We need the upright bracket that holds a drive motor and a wheel axle beside an overhead rail. Take the axle's centre as datum, y up.

On the outer face sits a gearmotor: 84 diameter, 116 long, 2.05 kg, pilot 40 x 3, four M5 threads on a 52 circle at 45 degrees. On the inner face sits the axle's bearing housing, with a 40 x 5 pilot and the same four holes; its screws run through into the motor. Both must be concentric.

Below, the inner face lies on the edge of a carriage frame that spans y -58 to -80. The edge has M5 threads at y -69, x 0 and ±24, and 4 mm dowels that stand out 8 mm at x ±12.

The wheel pushes up with 300 N, 59 mm inboard of the inner face. Motor torque peaks at 5.7 N m. Damp air. Quantity: 200 a year.

Concentricity comes first, so one 40 mm bore goes right through and takes both pilots. At 12 mm thick, the plate leaves 4 mm between their ends and swallows the dowels.

The wheel and the overhung motor bend the plate the same way: 300 N x 65 mm + 20 N x 64 mm = 20.8 N m about its middle. The weakest section is the neck, 36 wide: 36 x 12²/6 = 864 mm³, so 24 MPa. That is low for 6061-T6.

The head is an 84 mm disc, as large as the motor's face. The foot is 64 x 28, to spread three screws and two dowels along the frame's edge, and 5.5 mm fillets lead the neck into both. The dowel holes are 4.02, so the plate slides on but can't shift. It is a flat profile with round holes, milled from plate without special tools.

CAD program (CadQuery, mm):

```python
"""Side plate."""

import cadquery as cq

CLEAR = {3: 3.4, 4: 4.5, 5: 5.5, 6: 6.6}
LEAD_IN = 0.5
PIN_PLAY = 0.02
AXLE_Z = 446
FRAME_Z, FRAME_T = 366, 22
PLATE_T, PLATE_W, PLATE_NECK, PLATE_FOOT = 12, 64, 36, 28
PLATE_SCREWS, PLATE_DOWELS, PLATE_DOWEL_HOLE = (-24, 0, 24), (-12, 12), 4 + PIN_PLAY
PLATE_DROP = AXLE_Z - FRAME_Z - FRAME_T / 2
GEAR_PILOT = 40
GEAR_PCD = 52
MOTOR_D = 84

bottom = FRAME_Z + 1 - AXLE_Z
neck = cq.Workplane("XY").center(0, bottom / 2).rect(PLATE_NECK, -bottom).extrude(PLATE_T)
foot = (
    cq.Workplane("XY")
    .center(0, bottom + PLATE_FOOT / 2)
    .rect(PLATE_W, PLATE_FOOT)
    .extrude(PLATE_T)
    .edges("|Z")
    .fillet(5)
)
plate = (
    cq.Workplane("XY")
    .circle(MOTOR_D / 2)
    .extrude(PLATE_T)
    .union(neck)
    .union(foot)
    .edges("|Z")
    .edges(
        cq.selectors.BoxSelector(
            (-PLATE_NECK / 2 - 1, bottom + PLATE_FOOT - 1, 0),
            (PLATE_NECK / 2 + 1, 0, PLATE_T),
        )
    )
    .fillet(5.5)
)

plate = (
    plate.faces(">Z")
    .workplane(origin=(0, 0, PLATE_T))
    .hole(GEAR_PILOT)
    .edges("%CIRCLE")
    .filter(lambda edge: abs(edge.radius() - GEAR_PILOT / 2) < 0.01)
    .chamfer(LEAD_IN)
)

plate = (
    plate.faces(">Z")
    .workplane(origin=(0, 0, PLATE_T))
    .polarArray(GEAR_PCD / 2, 45, 360, 4)
    .hole(CLEAR[5])
    .pushPoints([(x, -PLATE_DROP) for x in PLATE_SCREWS])
    .hole(CLEAR[5])
    .pushPoints([(x, -PLATE_DROP) for x in PLATE_DOWELS])
    .hole(PLATE_DOWEL_HOLE)
)

result = plate
```
